On top of a helicopter's mast a stabilizer bar rocks in a frame. Your part carries that frame and tilts it.

Origin: the centre of a 6 mm pin, 28 mm long, pressed across the 16 mm mast along y. The cradle swings on it 9° each way; z is up. The frame hinges about x on two 5 mm shoulder screws with M4 tails 7 mm long, which seat at x = ±23. The frame is 14 mm thick, with a window 46.4 mm along x and 32.8 mm along y. It must be stopped at 15° each way.

Two control rods end in balls at (-25, -34, -26) and (25, 34, -26). Each ball is screwed along y to a face 6 mm inboard of its centre. Rod loads stay under 50 N but reverse at 14 Hz. It works outdoors, in spray. 300 a year.

I mill it from 7075-T6, because small M4 threads take reversing loads here, and hard-anodise it, since its own bores run on the steel pin.

The body is a block 46 × 28 mm, from 8 mm above the pin to 32 below. The mast passes through a slot 31 × 16.1 mm. The narrow way guides it; the long way lets the cradle tilt nearly 13° before the slot's lower edge touches, more than the 9 asked. This leaves 7.5 mm end walls, enough for the 7 mm screw tails, and side walls of 6 mm, whose bores measure 6.04 for the pin after anodising. I ream them to 6.07 first: a hard coat 0.03 mm thick grows by half its thickness all round, which takes 0.03 off the diameter.

The 28 mm width is the frame's stop: at 15° the lower edge of the window meets the side about 11 mm below the pin, so no extra stop is needed.

Two arms, 12 mm thick, reach out at the bottom on opposite corners. They end at y = ±28, where the balls' faces seat.

The part in FreeCAD (millimetres):

```python
"""Stabilizer cradle."""

import math
import FreeCAD as App
import Part
from FreeCAD import Vector

RUN = 0.04  # play of a running or sliding fit
X, Y, Z = Vector(1, 0, 0), Vector(0, 1, 0), Vector(0, 0, 1)
SIDES = (1, -1)
PITCH = {3: 0.5, 4: 0.7, 5: 0.8, 6: 1, 8: 1.25, 10: 1.5, 12: 1.75}


def hole(at, along, r, depth, core, end):
    """The cutters of a hole that ends in the drill's point."""
    return [
        Part.makeCylinder(r, depth, at, along),
        Part.makeCylinder(core, end, at, along),
        Part.makeCone(core, 0, 0.6 * core, at + along * end, along),
    ]


def ream(at, along, d, depth):
    return hole(Vector(at), along, d / 2, depth, d / 2 - 0.1, depth + 1)


def tap(at, along, d, depth):
    """A tap drill goes three pitches further than the thread."""
    return hole(Vector(at), along, d / 2, depth, (d - PITCH[d]) / 2, depth + 3 * PITCH[d])


def outline(corners, z):
    """A face at height z through corners (u, v, radius)."""
    arcs = []
    for i, (u, v, radius) in enumerate(corners):
        corner = Vector(u, v, z)
        before = corners[i - 1]
        after = corners[(i + 1) % len(corners)]
        back = (Vector(before[0], before[1], z) - corner).normalize()
        ahead = (Vector(after[0], after[1], z) - corner).normalize()
        half_angle = back.getAngle(ahead) / 2
        inward = (back + ahead).normalize()
        reach = radius / math.tan(half_angle)
        middle = corner + inward * (radius / math.sin(half_angle) - radius)
        arcs.append((corner + back * reach, middle, corner + ahead * reach))
    edges = []
    for i, arc in enumerate(arcs):
        edges.append(Part.Arc(*arc).toShape())
        edges.append(Part.LineSegment(arc[2], arcs[(i + 1) % len(arcs)][0]).toShape())
    return Part.Face(Part.Wire(edges))


def oblong(u0, u1, v0, v1, radius):
    return [(u, v, radius) for u, v in ((u0, v0), (u1, v0), (u1, v1), (u0, v1))]


def plan(corners, z0, z1):
    """Extrudes an outline in (x, y)."""
    return outline(corners, z0).extrude(Z * (z1 - z0))


BALL_HALF = 6  # from a rod end's centre to the face it is screwed to
CRADLE_X, CRADLE_BALL = 23, Vector(-25, -34, -26)
CRADLE_HOLES = ream((0, 14, 0), Y * -1, 6 + RUN, 28)
for s in SIDES:
    CRADLE_HOLES += tap((s * CRADLE_X, 0, 0), X * -s, 4, 9)
for s in SIDES:
    CRADLE_HOLES += tap((s * CRADLE_BALL.x, s * (CRADLE_BALL.y + BALL_HALF), CRADLE_BALL.z), Y * s, 4, 8)

cradle = plan(oblong(-CRADLE_X, CRADLE_X, -14, 14, 5), -32, 8)
half = [(CRADLE_X, -14, 5), (CRADLE_X, 4, 6), (30, 12, 4), (30, 28, 1), (20, 28, 1), (14, 14, 6)]
cradle = cradle.fuse(plan(half + [(-x, -y, r) for x, y, r in half], -32, -20)).removeSplitter()
cradle = cradle.cut(plan(oblong(-15.5, 15.5, -8.05, 8.05, 6), -32, 8))
for cutter in CRADLE_HOLES:
    cradle = cradle.cut(cutter)

result = cradle.removeSplitter()
Part.show(result)
```
